Between a robot's forearm twist drive and its wrist pitch drive runs this frame, 300 a year. Take the wrist pitch axis as x, with z up the arm: the twist drive (40 mm can, four M2.5 on a 45 mm circle) has its flange on z 96.5 and its tail down to z 69, with cables leaving there; the wrist drive's output faces +x at x 23, with an 8 mm pilot, a 2 mm pin and four M2.5 screws on an 18 mm circle, and its cable must be laid into the pilot from the edge. The wrist swings 80 degrees either way inside a radius of 28 mm and between x ±22.3; thin covers are screwed on from both sides at y ±8, z 39.5; and the hand may push with 30 N in any direction, 154 mm beyond the axis.

The wrist drive has one output face, so one cheek is enough, and the other side stays free for its tail. I mill the frame in one piece from aluminium 7075-T6, because the two drive seats must stay square to each other.

A collar, 7 mm thick and 50 mm across, holds the twist drive. Two struts, 5 mm thick, run down past its can with 0.5 mm to spare. They meet a 12 mm deep bridge at z 34 to 46, which clears the swinging wrist by 6 mm and leaves 23 mm under the drive for cables.

From the bridge the cheek hangs down, 5 mm thick and 27 mm wide. It is weakest at the upper screws, where pilot and countersinks leave about 11 mm of width. A sideways 30 N at 158 mm from there gives 4.7 N m, and 4,740 / (11 x 5² / 6) = 103 MPa, which this alloy bears easily.

A 3.6 mm slot from the cheek's end to the pilot lets the cable in sideways. M2.5 threads, 6 mm deep, take the covers.

The part in CadQuery (millimetres):

```python
"""Forearm frame."""

import math
import cadquery as cq

FOREARM_TWIST_DROP = 45  # elbow to the twist drive's face
FOREARM = 160  # elbow to wrist pitch axis
SIDES = (1, -1)  # left, right

PITCH = 0.45  # ISO metric coarse, M2.5
CLEAR = 2.9  # ISO 273 medium, M2.5
SUNK_HEAD = 2.24  # ISO 10642, times the thread
DRILL_POINT = 0.3  # 118 degrees, times the diameter
LEAD = 0.4  # lead-in chamfers
SLIP = 0.02  # off the shaft of a slip or bonded fit

# Mini drive
MINI_CAN = 40
MINI_FLANGE = 50
MINI_RING_W = 9  # of the link's ring behind the flange, which lies round the drive's middle
MINI_SCREW = 2.5
MINI_MOUNT_R = 22.5
MINI_OUT_CIRCLE = 18
MINI_OUT_ANGLES = (65, 115, 245, 295)
MINI_PILOT = 8
MINI_DOWEL = 2
MINI_LENGTH = 46
MINI_SEAT = (MINI_LENGTH - MINI_RING_W) / 2

CORNER = 3.5
WIDE_CORNER = 7

COVER_SCREW = 2.5  # into the links
MINI_CHEEK = (MINI_LENGTH / 2, MINI_LENGTH / 2 + 5)  # a cheek on a mini drive, from its middle
FOREARM_COLLAR = (FOREARM - FOREARM_TWIST_DROP - MINI_SEAT - 7, FOREARM - FOREARM_TWIST_DROP - MINI_SEAT)
FOREARM_HALF, FOREARM_STRUT, BRIDGE = 13.5, 25.5, (34, 46)
FORK_SCREWS, FORK_LANE = (8, 39.5), 3.6  # y either side, z; the slot by which the wrist's lead is laid into the pilot

(inner, outer), top, gap = MINI_CHEEK, FOREARM_COLLAR[0], MINI_CAN / 2 + 0.5
wall = outer - inner
collar_t = FOREARM_COLLAR[1] - top
near = cq.selectors.NearestToPointSelector

# Cheek, bridge and struts
frame = (
    cq.Workplane("XZ")
    .polyline([
        (inner, -FOREARM_HALF), (outer, -FOREARM_HALF), (outer, BRIDGE[1]), (FOREARM_STRUT, BRIDGE[1] + 14),
        (FOREARM_STRUT, top), (-FOREARM_STRUT, top), (-FOREARM_STRUT, BRIDGE[0]), (inner, BRIDGE[0]),
    ])
    .close()
    .extrude(FOREARM_HALF, both=True)
    .edges("|X and <Z").fillet(13)
    .edges(near((FOREARM_STRUT, 0, BRIDGE[1] + 14))).fillet(20)
    .edges(near((-FOREARM_STRUT, 0, BRIDGE[0]))).fillet(2)
    .edges(near((inner, 0, BRIDGE[0]))).fillet(CORNER)
)
window = (
    cq.Workplane("XY", origin=(0, 0, BRIDGE[1]))
    .box(2 * gap, 2 * FOREARM_HALF, top - BRIDGE[1], centered=(True, True, False))
    .edges("|Y and <Z").fillet(WIDE_CORNER)
    .edges("|Y and >Z").fillet(CORNER)
)
collar = cq.Workplane("XY", origin=(0, 0, top)).circle(MINI_FLANGE / 2).extrude(collar_t)
frame = frame.cut(window).union(collar)

# The bore that locates the twist drive, and the threads for its flange
frame = (
    frame.copyWorkplane(cq.Workplane("XY", origin=(0, 0, FOREARM_COLLAR[1])))
    .pushPoints([(0, 0)])
    .cskHole(MINI_CAN, MINI_CAN + 2 * LEAD, 90, depth=collar_t + 4)
    .copyWorkplane(cq.Workplane("XY", origin=(0, 0, FOREARM_COLLAR[1])))
    .polarArray(MINI_MOUNT_R, 45, 360, 4)
    .hole(MINI_SCREW, collar_t)
)

# Countersunk screws, the dowel and the pilot, which is also the way of the lead
out_screws = [
    (MINI_OUT_CIRCLE / 2 * math.sin(math.radians(a)), MINI_OUT_CIRCLE / 2 * math.cos(math.radians(a)))
    for a in MINI_OUT_ANGLES
]
frame = (
    frame.copyWorkplane(cq.Workplane("YZ", origin=(outer, 0, 0)))
    .pushPoints(out_screws)
    .cskHole(CLEAR, SUNK_HEAD * MINI_SCREW, 90, depth=wall)
    .copyWorkplane(cq.Workplane("ZY", origin=(inner, 0, 0)))
    .pushPoints([(0, 0)])
    .cskHole(MINI_PILOT, MINI_PILOT + 2 * LEAD, 90, depth=wall)
)
# The ZY workplane faces away from the cheek, so the inner holes are cut as solids
dowel = (
    cq.Workplane("YZ", origin=(inner, 0, 0))
    .center(0, MINI_OUT_CIRCLE / 2)
    .circle((MINI_DOWEL + SLIP) / 2)
    .extrude(wall)
)
lane = cq.Workplane("XY", origin=(inner, 0, -FOREARM_HALF)).box(
    wall, FORK_LANE, FOREARM_HALF, centered=(False, True, False)
)
frame = frame.cut(dowel).cut(lane)

# Tapped holes for the covers, drilled three pitches deeper
thread, depth = 6, 6 + 3 * PITCH
core = (COVER_SCREW - PITCH) / 2
cover_hole = (
    cq.Workplane("XY")
    .polyline([
        (0, 0), (0, COVER_SCREW / 2), (thread, COVER_SCREW / 2), (thread, core),
        (depth, core), (depth + 2 * DRILL_POINT * core, 0),
    ])
    .close()
    .revolve(360, (0, 0, 0), (1, 0, 0))
)
y, z = FORK_SCREWS
for side in SIDES:
    frame = frame.cut(cover_hole.translate((-FOREARM_STRUT, side * y, z)))
    frame = frame.cut(cover_hole.mirror("YZ").translate((outer, side * y, z)))

result = frame
```
